- Skin piece that wraps one end of a mobile robot's base below its laser scanner, and backs the rubber safety edge.
- Datum: floor, centreline and the base's foremost plane. The same piece should suit nose and tail.
- Base corners have a radius of 80 mm. Side skirts begin 80 mm back, with inner faces 488 mm from the centreline.
- Behind the front, 2 mm back, is a flat bar from 48 to 76 mm up. It has M5 threads 62 mm up, at 128 and 340 mm each side.
- The safety edge is stuck on from 78 to 106 mm up and runs up to 175 mm back along each flank. Its lead enters 110 mm to one side, 90 mm up.
- The scanner slot's floor plate joins at 120 to 122 mm, and ends 80 mm back.
- Chassis rails run behind the flanks from 86 mm back, 48 to 150 mm up, with outer faces 480 mm from the centreline.
- Bumps press 400 N on the edge. Keep 40 mm off the floor.
- 400 a year.

One strip of 2 mm S235 does the whole end: laser-cut flat, then rolled at both corners to 80 mm outside radius. It stands from 40 to 122 mm above the floor, so its top is level with the slot's floor.

The flanks run 185 mm back, 10 mm past the end of the safety edge, so the rubber sticks to one continuous face. They pass behind the skirts for the last 105 mm.

Four 5.5 mm holes sit 62 mm up, where the screw heads stay below the edge. A 9 mm hole lets the lead through.

Between the bar and the slot's floor the sheet spans 44 mm. With 400 N spread over 100 mm, it sees 4400 N mm / 67 mm³ = 66 MPa.

The flanks have no bar, and past the slot's floor the last 95 mm of the edge presses on a free end. Without support, the same 4 N/mm would give 4 × 95² / 2 = 18,050 N mm, over 82 × 2² / 6 = 55 mm³, or about 330 MPa; S235 yields at 235 MPa, so a sideways bump there would leave the flank bent. So each flank has a steel pad 5 mm thick on its inner face, 150 to 175 mm back and 78 to 106 mm up, welded on after rolling. The flank gives 1 mm and bears on the chassis rail.

Unsupported, the end of the edge would give 4 × 95⁴ / (8 × 210,000 × 55) = 3.5 mm. To hold back 2.5 mm of that, the rail pushes with 3 × 210,000 × 55 × 2.5 / 95³ = 101 N. That leaves 18,050 - 101 × 95 = 8455 N mm, or about 154 MPa, and the flank springs back.

CAD program (OpenSCAD, mm):

```openscad
// Apron. The same piece closes nose and tail.
//
// The base's foremost plane is x = 825, the centreline y = 0 and the floor z = 0.

$fn = 96;
eps = 0.01;

CLEAR_5 = 5.5; // ISO 273 medium
SHEET = 2; // thickness
NOSE_X = 825;
BASE_Y = 490;
CORNER_R = 80;
SKIRT_Z = 40;
SLOT_Z0 = 122;
APRON_Y = BASE_Y - SHEET;
APRON_END = 640;
APRON_SCREWS = [for (y = [-340, -128, 128, 340]) [y, 62]];
END_PORT = [110, 90]; // y and z of the hole for the safety edge's lead

// welded inside each flank, 1 mm clear of the chassis rail
PAD_X0 = 650;
PAD_X1 = 675;
PAD_Z0 = 78;
PAD_Z1 = 106;
PAD_T = 5;

// Holes through the end sheet at points (y, z).
module holes(points, d) {
    for (p = points)
        translate([NOSE_X - SHEET - eps, p[0], p[1]])
            rotate([0, 90, 0])
                cylinder(d = d, h = SHEET + 2 * eps);
}

// The area within the apron, inset from its outer skin, from x0 to the nose.
module outline(inset, x0) {
    hull() {
        translate([x0, -(APRON_Y - inset)])
            square([NOSE_X - CORNER_R - x0, 2 * (APRON_Y - inset)]);
        for (side = [-1, 1])
            translate([NOSE_X - CORNER_R, side * (APRON_Y - CORNER_R)])
                circle(r = CORNER_R - inset, $fn = 240);
    }
}

module apron() {
    difference() {
        translate([0, 0, SKIRT_Z])
            linear_extrude(height = SLOT_Z0 - SKIRT_Z)
                difference() {
                    outline(0, APRON_END);
                    outline(SHEET, APRON_END - 1);
                }
        holes(APRON_SCREWS, CLEAR_5);
        holes([END_PORT], 9); // the safety edge's lead
    }
    for (side = [0, 1]) // pads that bear on the chassis rails in a sideways bump
        mirror([0, side, 0])
            translate([PAD_X0, APRON_Y - SHEET - PAD_T, PAD_Z0])
                cube([PAD_X1 - PAD_X0, PAD_T + eps, PAD_Z1 - PAD_Z0]);
}

apron();
```
